- Plain bearing in which the top rod of a hanging display swings, below an aircraft.
- Housing: a metal hanger with a reamed 8 mm hole, 8 mm long. The face around the hole is 12 mm wide.
- Rod: 6 mm anodised tube. It swings about ±30° in flight and up to 93° when the display is folded up.
- Outboard, a metal clamp collar on the rod, 16 mm across, limits end play. It is set after assembly and must not rub on the hanger.
- Radial load 14 N at worst. No oil, since the display's cloth is close by; some dust.
- 100 a year.

Slow swinging under 14 N is easy work: over a 6 mm rod and 9.5 mm of length, the pressure is 0.25 MPa. Nylon runs dry at that, doesn't wear the rod's anodising, and turns quickly from bar.

The body is 8.08 across for the 8 mm hole, so it presses in and stays without glue. A 0.3 mm lead-in starts it straight. It is as long as the hole.

The bore is 6.3. Pressing in can close it by at most about 0.08, which still leaves over 0.2 mm of play for dust and for a rod that bends slightly. The wall is 0.9 mm.

A flange, 11 across and 1.5 thick, sits against the hanger's face. It stops the bush at the right depth and keeps the clamp collar off the metal.

CAD program (OpenSCAD, mm):

```openscad
// Swing bush.

$fn = 96;

rod_d = 6;
hanger_neck = 8;
hanger_eye = 8;
bush_d = hanger_eye + 0.08;
bush_bore = rod_d + 0.3;
bush_flange = [11, 1.5];

// A solid of revolution about z through [diameter, z] corners.
module turned(profile) {
    rotate_extrude()
        polygon([for (p = profile) [p[0] / 2, p[1]]]);
}

flange = bush_flange[0];
thick = bush_flange[1];

turned([
    [bush_bore, -hanger_neck],
    [bush_d - 0.6, -hanger_neck],
    [bush_d, 0.3 - hanger_neck],
    [bush_d, 0],
    [flange, 0],
    [flange, thick],
    [bush_bore, thick]
]);
```
